This is one side of a closed filament cartridge, 1.5 kg when full, that is lifted in and out of a printer by hand. Datum is the spool's axis and the plane where a matching lid meets it. The spool is Ø196 and reaches 28 mm to this side; its bore is Ø57 at the plane and opens by 1.5° outward. The cartridge stands in a bay 221 mm long and 63 mm wide inside, its underside 110 mm below the axis. Three pins reach up to a 20 × 14 mm memory board at x = 0. A rib 2 mm thick and 16 long enters 9 mm at x = −55, and the filament leaves downward at x = 85. Each printer has two cartridges: 2,000 of these halves a year.

A thin shell with an axle, bosses and grips inside it would be slow to machine 2,000 times a year, so it is moulded in ABS. Walls are 2 mm and drafted 1.5°, but only 0.6° in the finger recesses and 1° on the finger bar.

The shell is 31 mm deep, which leaves the spool 1 mm at the face. The top follows the spool at R110; the bottom is square, to stand in the bay. A hollow hub is the axle, with 0.3 mm of play in the spool's bore. A bar across its opening gives fingers a hold, as do two recesses in the rim, 7 mm deep.

Three tapping screws close the cartridge. Two sit in the lower corners, outside the spool's circle, and one in the hub. Spigots 1.5 mm high at the screws line up the lid.

The underside has half of each opening: for the pins, the rib and the filament. Only one way round does the rib find its slot.

The part in build123d (millimetres):

```python
"""Cartridge half."""

import math
from build123d import *

CART_R = 110
CART_HALF = 31
WALL, DRAFT, ROOT_R = 2, 1.5, 0.7
HUB_D, RECESS, RECESS_W, RECESS_ARC = 54, 7, {1: 25, -1: 10}, (2, 44)  # the recess is wide in the half and narrow in the lid
CROWN_SLOT = (62, 12, 2)  # angle, length, width
CART_SCREWS = [(-97, -97), (97, -97), (0, -13)]  # two corners and the hub
BOSS_PILOT, BOSS_THREAD, BOSS_SPIGOT, BOSS_WELL = 2.3, 9, 1.5, 6.6  # for 2.9 tapping screws
KEY_Y = -55
KEY_L = 16
OUTLET_Y, CHIP_WINDOW = 85, (14, 10)
X = Vector(1, 0, 0)
Z = Vector(0, 0, 1)
ON = (Align.CENTER, Align.CENTER, Align.MIN)
CLEAR = {2: 2.4, 3: 3.4, 4: 4.5, 5: 5.5, 6: 6.6}


def drill(points, way, d, depth):
    with Locations(*[Plane(p, z_dir=way) for p in points]):
        Cylinder(d / 2, depth, align=ON, mode=Mode.SUBTRACT)


def turned(profile):
    """A round piece from its half section, (radius, z)."""
    with BuildPart() as piece:
        with BuildSketch(Plane.XZ):
            Polygon(*profile, align=None)
        revolve(axis=Axis.Z)
    return piece.part


def at_z(points, z):
    return [(x, y, z) for x, y in points]


def drafted(sketch, z0, z1, angle):
    return extrude(sketch.moved(Pos(0, 0, z0)), amount=z1 - z0, taper=angle, mode=Mode.PRIVATE)


def cartridge_outline(inset=0):
    r, c = CART_R - inset, 8 - inset
    with BuildSketch() as plan:
        with BuildLine():
            ThreePointArc((r, 0), (0, r), (-r, 0))
            FilletPolyline((-r, 0), (-r, -r), (r, -r), (r, 0), radius=c)
        make_face()
    return plan.sketch


def grip_sector(inner, outer, wider=0):
    """The plan of a finger recess in the rim."""
    rays = [X.rotate(Axis.Z, angle) * 2 * outer for angle in (RECESS_ARC[0] - wider, RECESS_ARC[1] + wider)]
    with BuildSketch() as sector:
        Polygon((0, 0), *[(ray.X, ray.Y) for ray in rays], align=None)
        Circle(outer, mode=Mode.INTERSECT)
        Circle(inner, mode=Mode.SUBTRACT)
    return sector.sketch


def cartridge_skin():
    """The outside of a half: parted at z = 0, its face at the top."""
    with BuildPart() as skin:
        add(drafted(cartridge_outline(), 0, CART_HALF, DRAFT))
        fillet(skin.edges().group_by(Axis.Z)[-1], 2.5)
    return skin.part


def hub_hollow():
    """The round opening in the face, with the finger bar across it."""
    with BuildPart() as hollow:
        add(turned([(0, WALL), (HUB_D / 2 - (CART_HALF - WALL) * SLOPE, WALL), (HUB_D / 2, CART_HALF), (0, CART_HALF)]))
        with BuildSketch(Plane.YZ):
            Polygon((-1.3, WALL), (1.3, WALL), (0.9, CART_HALF - 6), (-0.9, CART_HALF - 6), align=None)
        extrude(amount=HUB_D, both=True, mode=Mode.SUBTRACT)
    return hollow.part


SLOPE = math.tan(math.radians(DRAFT))
AXLE_R = HUB_D / 2 + WALL - CART_HALF * SLOPE  # where the two axle tubes meet
BOSS_R = BOSS_PILOT / 2 + WALL


def drafted_pin(r, z0, z1):
    return turned([(0, z0), (r, z0), (r + (z1 - z0) * SLOPE, z1), (0, z1)])


def screw_wells(hand):
    """Cored from the face at the two corners: in the lid they take the screws' heads."""
    r, floor = (BOSS_PILOT / 2, BOSS_THREAD) if hand > 0 else (BOSS_WELL / 2, BOSS_SPIGOT + WALL)
    return [drafted_pin(r, floor, CART_HALF).moved(Pos(point)) for point in CART_SCREWS[:2]]


hand = 1

deep, wide = CART_HALF - WALL, RECESS_W[hand]
boss, hub_boss = (BOSS_R, BOSS_THREAD) if hand > 0 else (BOSS_WELL / 2 + WALL, BOSS_SPIGOT + WALL)
with BuildPart() as half:
    add(cartridge_skin())
    add(drafted(cartridge_outline(WALL), 0, deep, DRAFT), mode=Mode.SUBTRACT)
    add(drafted_pin(AXLE_R, 0, deep))
    with Locations(*CART_SCREWS[:2]):
        add(drafted_pin(boss, 0, deep))
    fillet(half.edges().filter_by_position(Axis.Z, deep - 0.01, deep + 0.01), ROOT_R)
    add([hub_hollow(), *screw_wells(hand)], mode=Mode.SUBTRACT)
    with Locations(CART_SCREWS[2]):
        Cone(boss + hub_boss * SLOPE, boss, hub_boss, align=ON)
    if hand > 0:
        with Locations(*CART_SCREWS):
            add(turned([(0, -BOSS_SPIGOT), (BOSS_R - 0.4, -BOSS_SPIGOT), (BOSS_R, 0.4 - BOSS_SPIGOT), (BOSS_R, 0), (0, 0)]))
        with Locations(*at_z(CART_SCREWS, -BOSS_SPIGOT)):
            Cone(BOSS_PILOT / 2 + 0.1, BOSS_PILOT / 2, BOSS_SPIGOT + BOSS_THREAD, align=ON, mode=Mode.SUBTRACT)
    else:
        drill(at_z(CART_SCREWS, 0), Z, 2 * BOSS_R + 0.3, BOSS_SPIGOT)
        drill(at_z(CART_SCREWS, 0), Z, CLEAR[3], hub_boss)
    lining = drafted(grip_sector(CART_R - RECESS - WALL, CART_R - 1.5, 1), 0, deep + 0.5, -0.6)
    recess = drafted(grip_sector(CART_R - RECESS, CART_R + 9), 0, wide, 0.6)
    coring = drafted(grip_sector(CART_R - RECESS + 0.4, CART_R - WALL - 0.6, -0.3), wide, deep, 0.6)
    for feature, mode in ((lining, Mode.ADD), (recess, Mode.SUBTRACT), (coring, Mode.SUBTRACT)):
        add([feature, feature.mirror(Plane.YZ)], mode=mode)
    with BuildSketch(Plane.XZ.offset(CART_R - 5)):  # window for the chip's contacts, slot for the bay's key, the filament's outlet
        for x, w, h in ((0, CHIP_WINDOW[0] / 2, CHIP_WINDOW[1] / 2), (hand * KEY_Y, KEY_L / 2 + 1.5, 2)):
            Polygon((x - w, 0), (x + w, 0), (x + w - 0.3, h), (x + 0.3 - w, h), align=None)
        with Locations((hand * OUTLET_Y, 0)):
            Circle(2.5)
    extrude(amount=6, mode=Mode.SUBTRACT)
    if hand > 0:
        angle, length, width = CROWN_SLOT
        with Locations(Rot(0, 0, angle), Rot(0, 0, 180 - angle)), Locations((CART_R - 1, 0)):
            Box(3 * WALL, length, width, align=ON, mode=Mode.SUBTRACT)

result = half.part
```
